Needed: the removable rear half of a handlebar clamp for a motorcycle brake lever, 100,000 a year.

Take the bar's axis as datum.

- The bar is 22.2 mm. The front half of the clamp is 20 mm wide and ends 0.5 mm in front of the axis.
- Two M6 × 25 bolts with 11 mm flanges pass through the cap, 17 mm either side of the axis, into threads that start at the front half's end face. At least 9 mm of thread must engage.
- Each bolt pulls 6 kN. All of that force must reach the bar, so the halves may never touch.
- The cap goes on from behind, with the bar's grip in place.
- It sees mud, rain and hosing, and should be black and cheap.

With no undercut along the bolts, the cap can be die cast to size in A380, drawn along the bolts, and powder coated with no machining. The saddle is less than half a circle, so it leaves the die freely and keeps a 1 mm gap to the front half. It is cast at 22.3 mm to allow for the coat.

The lugs are 13.5 mm high. A 25 mm bolt then reaches 25 − 13.5 − 1 = 10.5 mm into the front half, or 9.9 mm without its chamfer. The cored holes widen from 6.6 mm at the seat to 8 mm at the split.

The ring is 5.15 mm thick. It bends most where the lugs join it, so the bolt seats run into it with an R12 blend. That blend ends about 0.4 mm short of the bolt's flange, which keeps the seat flat.

The model, in CadQuery:

```python
"""Clamp cap. Drawn from its die along Z, with the split face on z = 0."""

from math import cos, hypot, radians, sin, sqrt, tan
import cadquery as cq

DRAFT, CORE_DRAFT = 2, 3
EDGE_R, SMALL_R = 0.8, 0.5
BAR_D, COAT_ROOM = 22.2, 0.1  # standard 7/8 in handlebar; the saddles are cast larger by their coat
CLAMP_D, CLAMP_W, SPLIT, RIM_R = 32.6, 20, 1, 1.2
BOLT_Z = 17
LUG_R, LUG_H, LUG_FLARE, LUG_HOLE = 6.5, 13.5, 8, 6.6
LUG_BLEND, LUG_SINK = 12, 0.05  # the bolt seats sweep into the cap's ring, where it is bent most, and end just under its face
BOLT_PLACES = [(0, BOLT_Z), (0, -BOLT_Z)]


def lug_face(radius, flare):
    """Both bolt lugs seen along the bolts: round tips on flanks that widen toward the ring."""
    x = radius * cos(radians(flare))
    y = BOLT_Z + radius * sin(radians(flare))
    foot = x + y * tan(radians(flare))
    return (
        cq.Workplane("XY")
        .moveTo(x, y)
        .threePointArc((0, BOLT_Z + radius), (-x, y))
        .lineTo(-foot, 0)
        .lineTo(-x, -y)
        .threePointArc((0, -BOLT_Z - radius), (x, -y))
        .lineTo(foot, 0)
        .close()
    )


def lug_side():
    """The lugs seen along the handlebar: flat bolt seats that sweep up into the ring."""
    crown_r = CLAMP_D / 2 - LUG_SINK
    rise = LUG_H + LUG_BLEND + SPLIT / 2
    blend_y = sqrt((crown_r + LUG_BLEND) ** 2 - rise**2)
    share = crown_r / (crown_r + LUG_BLEND)
    crown_y, crown_z = blend_y * share, rise * share - SPLIT / 2
    return (
        cq.Workplane("YZ")
        .moveTo(-CLAMP_D, 0)
        .lineTo(CLAMP_D, 0)
        .lineTo(CLAMP_D, LUG_H)
        .lineTo(blend_y, LUG_H)
        .tangentArcPoint((crown_y, crown_z), relative=False)
        .tangentArcPoint((-crown_y, crown_z), relative=False)
        .tangentArcPoint((-blend_y, LUG_H), relative=False)
        .lineTo(-CLAMP_D, LUG_H)
        .close()
    )


def saddle():
    """The room of the handlebar."""
    return (
        cq.Workplane("YZ", origin=(0, 0, -SPLIT / 2))
        .circle((BAR_D + COAT_ROOM) / 2)
        .extrude(CLAMP_W, both=True)
    )


def cap_holes():
    """The cored bolt holes widen from the seats to the split."""
    return (
        cq.Workplane("XY")
        .pushPoints(BOLT_PLACES)
        .circle(LUG_HOLE / 2 + LUG_H * tan(radians(CORE_DRAFT)))
        .extrude(LUG_H, taper=CORE_DRAFT)
    )


def is_lug_root(edge):
    """Whether an edge runs on the ring's round face, between the rims, where a lug leaves it."""
    center = edge.Center()
    on_ring = all(
        abs(hypot(p.y, p.z + SPLIT / 2) - CLAMP_D / 2) < 0.01
        for p in (edge.startPoint(), edge.endPoint())
    )
    return on_ring and center.z > 1 and abs(center.x) < CLAMP_W / 2 - 2


ring = (
    cq.Workplane("YZ", origin=(0, 0, -SPLIT / 2))
    .circle(CLAMP_D / 2)
    .extrude(CLAMP_W, both=True)
    .intersect(cq.Workplane("XY").rect(CLAMP_W, 2 * CLAMP_D).extrude(CLAMP_D, taper=DRAFT))
    .edges("%ELLIPSE")
    .fillet(RIM_R)
)

lugs = (
    lug_face(LUG_R, LUG_FLARE)
    .extrude(CLAMP_D / 2, taper=DRAFT)
    .intersect(lug_side().extrude(CLAMP_W, both=True))
    .edges(cq.selectors.NearestToPointSelector((0, BOLT_Z + LUG_R, LUG_H)))
    .fillet(SMALL_R)
)

cap = ring.union(lugs).edges().filter(is_lug_root).fillet(EDGE_R)
cap = cap.cut(saddle()).cut(cap_holes())

result = cap
```
